A monitor and keyboard stand turns on the end of an arm beside the robot; this is the arm. Datum: the vertical pivot axis, x outward from the machine, y rearward.

At x −197 it is welded to a steel flange. A 9.94 mm pivot passes down through it, with a nut below that clamps the stand on top.

The stand has a plate 142 mm wide that hangs past the arm, its near face 15.5 mm from the axis. In the working position that face is at y −15.5. It must turn a quarter outward, to face x +15.5, and stop there without a separate stop.

Worst load at the pivot: 220 N down, with 52 N·m tipping it toward the side that the stand faces. Indoors, painted. 300 a year.

A solid 25 mm square bar of S355 is sawn, drilled 10 mm for the pivot and welded on. Being solid, it bears the nut's clamping without caving in.

Bending at the weld is 220 × 197 / 2604 = 17 MPa and twist 52 000 / (0.208 × 25³) = 16 MPa. The bar turns only 0.13° under that twist. With the stand turned outward it all becomes bending: (220 × 197 + 52 000) / 2604 = 37 MPa.

The outer end is sawn at 17°, and this makes the stop. The rear corner stands at x 15.5, so the stand's plate meets it after exactly a quarter turn. The front corner is drawn back to x 7.9, or 14.8 mm from the axis, and the plate swings past it. A square end at x 15.5 would have caught the plate after about 12°. The mitre still leaves 6 mm of steel outside the pivot hole.

CAD program (CadQuery, mm):

```python
"""Arm bar. The rear corner of its mitred end stops the stand after a quarter turn"""

import math
import cadquery as cq

BASE_HALF = 255
COLUMN_T = 37
COLUMN_W = 105
COLUMN_COVER_T = 3
COLUMN_OUT = BASE_HALF + COLUMN_T + COLUMN_COVER_T
PIVOT_AT, ARM_W = (500, 134.5, 335), 25
ARM_FLANGE = (8, COLUMN_W, 53)
ARM_FROM = COLUMN_OUT + ARM_FLANGE[0] - PIVOT_AT[0]
SWIVEL, PIVOT_D, ARM_MITRE = (60, 31, 32), 10, 17

ARM_SKEW = ARM_W / 2 * math.tan(math.radians(ARM_MITRE))
ARM_END = SWIVEL[1] / 2 - ARM_SKEW

half = ARM_W / 2
result = (
    cq.Workplane("XY")
    .polyline([(ARM_FROM, -half), (ARM_END - ARM_SKEW, -half), (ARM_END + ARM_SKEW, half), (ARM_FROM, half)])
    .close()
    .extrude(half, both=True)
    .faces(">Z")
    .workplane(origin=(0, 0, 0))
    .hole(PIVOT_D)
)
```
